A sliding carriage needs a carrier for two M3 x 15 mm spring plungers, one pointing each way along the travel, that work a limit switch at either end with at most 2.9 N. It mounts on the carriage's flat side, 50 mm long and 34 mm high, on two M3 threads 20 and 32 mm from the motor-side face and 5 mm below the top. The switch rollers run 12 mm below the top and about 3.5 mm out from that side; the plungers' tips must be adjustable around points 3.2 mm ahead of the motor-side face and 50.2 mm behind it, each with 3 mm of spring stroke and a 1.5 mm lock nut. The stage may be no more than 20 mm wider on this side, and the shop builds 50 a year.

With only a few newtons to carry, acetal is strong enough and quick to mill. The block is 42 x 20 x 10 mm with 1 mm corners.

Its length follows from the plungers. It starts 2 mm behind the carriage's motor-side face and ends at 44 mm, so the tips stand out 5.2 and 6.2 mm. After the 3 mm stroke, 2.2 and 3.2 mm of threaded body remain outside, enough for the lock nut and some adjustment.

Both ends are tapped M3, 15 mm deep, on the rollers' line: 12 mm below the top and 3.5 mm from the carriage. The two holes don't meet.

The mounting screws sit 7 mm higher and so clear the plungers. Their heads are sunk 3.5 mm, which keeps the outer face smooth and the added width at 10 mm.

The model, in build123d:

```python
"""Striker. Lies on its mounting face: x runs from the carriage's motor-side face, y down from the carriage's top, z out from its side."""

from build123d import *

DOWN = (Align.CENTER, Align.CENTER, Align.MAX)
PITCH = {2: 0.4, 2.5: 0.45, 3: 0.5, 4: 0.7, 5: 0.8, 6: 1.0}
TAP_DRILL = {2: 1.6, 2.5: 2.05, 3: 2.5, 4: 3.3, 5: 4.2, 6: 5.0}
CLEARANCE = {2.5: 2.9, 3: 3.4, 4: 4.5, 5: 5.5, 6: 6.6}
COUNTERBORE = {2.5: 5, 3: 6, 4: 7.5, 5: 9}
RUN_OUT = 2  # pitches of drilled hole under a blind thread
STRIKER_FROM, STRIKER_L, STRIKER_H, STRIKER_T, STRIKER_R = 2, 42, 20, 10, 1
STRIKER_SCREWS = (20, 32)
STRIKER_DROP = 5
M3_HEAD_DEPTH = 3.5
TAPPET_TAP = 15
TAPPET_DROP, TAPPET_SIDE = 12, 3.5
TAPPETS = [((STRIKER_FROM + end, TAPPET_DROP, TAPPET_SIDE), (way, 0, 0)) for end, way in ((0, -1), (STRIKER_L, 1))]


def facing(way, points):
    """Hole mouths at the points, on a face that looks that way."""
    return Locations(*[Plane(origin=point, z_dir=way).location for point in points])


def on_top(points, z):
    return facing((0, 0, 1), [(x, y, z) for x, y in points])


def bore(d, depth):
    Cylinder(d / 2, depth, align=DOWN, mode=Mode.SUBTRACT)


def tapped(m, depth):
    bore(m, depth)
    bore(TAP_DRILL[m], depth + RUN_OUT * PITCH[m])


def counterbored(m, head_depth, depth):
    bore(CLEARANCE[m], depth)
    bore(COUNTERBORE[m], head_depth)


with BuildPart() as striker:
    with BuildSketch():
        with Locations((STRIKER_FROM + STRIKER_L / 2, STRIKER_H / 2)):
            RectangleRounded(STRIKER_L, STRIKER_H, STRIKER_R)
    extrude(amount=STRIKER_T)
    with on_top([(x, STRIKER_DROP) for x in STRIKER_SCREWS], STRIKER_T):
        counterbored(3, M3_HEAD_DEPTH, STRIKER_T)
    for point, way in TAPPETS:
        with facing(way, [point]):
            tapped(3, TAPPET_TAP)

result = striker.part
```
